A 6 kg laser cutting head hangs below a robot's tool flange, and this part joins the two; we need 300 a year. The flange is ISO 9409-1-50-4-M6, with a 63 mm rim, four M6 threads on a 50 mm circle and a 6 mm pin on the same circle, straight above the axis. The head's mounting face stands 15 mm in front of the flange face, with four 6.6 mm holes on 84 × 60 mm centred 205 mm below the axis and, at mid-height and 84 mm apart, a reamed hole and a slot for two 5 mm dowels; its nozzle ends 410 mm below the axis. The arm shakes the head at up to 22 m/s², and its position must return after removal.

Cutting accuracy asks for stiffness here more than strength. A flat plate of 6061, milled and anodised, 18 mm thick and at least 88 mm wide between flange and head, bends by 130 × 150³ / (3 × 69000 × 42800) ≈ 0.05 mm at the head's upper screws, under 6 kg at 22 m/s². It also tilts there by 130 × 150² / (2 × 69000 × 42800) ≈ 0.0005, which takes the nozzle, 235 mm lower, another 0.12 mm: 0.17 mm in all. This shrinks with the acceleration, so fine contours must be cut more gently.

Of the 18 mm, 3 form a 63 mm recess that slips over the flange's rim and centres the plate. The pin then only has to stop it turning, so it lies in a radial slot of 6.02 × 8 mm and can't fight the rim. The four M6 heads are sunk 7 mm, below the face that the head lies on.

Lower down, the plate widens to 96 mm for the 84 mm hole spacing. The head's M6 threads go right through, and two reamed holes hold the dowels, which are pressed in and stand 7 mm proud for the head's hole and slot.

The part in OpenSCAD (millimetres):

```openscad
// Head adapter.
//
// Sizes are taken from a point on the flange's axis, 100 behind its face, with z up and -y toward the head.
// The part is built lying down: y runs up the plate, and z toward the head, from the plate's back 3 behind the flange's face.

$fn = 96;
eps = 0.02;

DOWEL = 5;  // ISO 2338
DOWEL_DEPTH = 10;

WRIST = 100;
FLANGE_D = 63;
FLANGE_DEPTH = 3;
FLANGE_LEAD = 0.5;  // the chamfer of the fit
FLANGE_CIRCLE = 50;
FLANGE_PIN = 6;
PIN_SLOT_DEPTH = 9;
TOOL_CLEARANCE = 6.6;  // ISO 273, medium
TOOL_HEAD = 11;
TOOL_GRIP = 8;
ADAPTER_BACK = FLANGE_DEPTH - WRIST;
ADAPTER_FACE = -115;
ADAPTER_OUTLINE = [
    [-44, 18], [-44, -150], [-48, -160], [-48, -262], [48, -262],
    [48, -160], [44, -150], [44, 18], [26, 42], [-26, 42]
];
HEAD_MOUNT = [84, 60];
HEAD_MOUNT_LEVEL = -205;
HEAD_THREAD = 6;

thickness = ADAPTER_BACK - ADAPTER_FACE;
radius = 9;

// The plate's outline, with its outer and inner corners rounded.
module outline() {
    offset(r = -radius) offset(delta = radius)
        offset(r = radius) offset(delta = -radius)
            polygon(ADAPTER_OUTLINE);
}

// A reamed blind hole, down from its mouth at z = 0.
module reamed(d, depth) {
    drill = d - 0.2;
    full = depth - 1;
    rotate_extrude()
        polygon([
            [0, eps], [d / 2, eps], [d / 2, -full], [drill / 2, -full],
            [drill / 2, -depth], [0, -depth - drill / 2 / tan(70)]
        ]);
}

// The seat of the flange, up from the plate's back.
module flange_seat() {
    r = FLANGE_D / 2;
    rotate_extrude($fn = 192)
        polygon([
            [0, -eps], [r + FLANGE_LEAD + eps, -eps], [r, FLANGE_LEAD],
            [r, FLANGE_DEPTH], [0, FLANGE_DEPTH]
        ]);
}

// A clearance hole with a counterbore for the screw's head.
module tool_screw() {
    seat = FLANGE_DEPTH + TOOL_GRIP;
    translate([0, 0, FLANGE_DEPTH - 0.5])
        cylinder(d = TOOL_CLEARANCE, h = TOOL_GRIP + 1);
    translate([0, 0, seat])
        cylinder(d = TOOL_HEAD, h = thickness - seat + eps);
}

// A clocking dowel's free end lies in a slot that points at the pilot.
module pin_slot() {
    r = FLANGE_PIN / 2 - 0.01;
    translate([0, FLANGE_CIRCLE / 2, FLANGE_DEPTH - eps])
        linear_extrude(PIN_SLOT_DEPTH + eps)
            offset(r = r) offset(delta = -r)
                square([FLANGE_PIN + 0.02, FLANGE_PIN + 2], center = true);
}

difference() {
    linear_extrude(thickness) outline();

    for (a = [45 : 90 : 315])
        rotate([0, 0, a]) translate([FLANGE_CIRCLE / 2, 0, 0]) tool_screw();

    for (x = [-1, 1], y = [-1, 1])
        translate([x * HEAD_MOUNT[0] / 2, HEAD_MOUNT_LEVEL + y * HEAD_MOUNT[1] / 2, -eps])
            cylinder(d = HEAD_THREAD, h = thickness + 2 * eps);

    for (side = [-1, 1])
        translate([side * HEAD_MOUNT[0] / 2, HEAD_MOUNT_LEVEL, thickness])
            reamed(DOWEL, DOWEL_DEPTH);

    // the flange's rim centres the adapter, and its dowel only clocks it
    flange_seat();
    pin_slot();
}
```
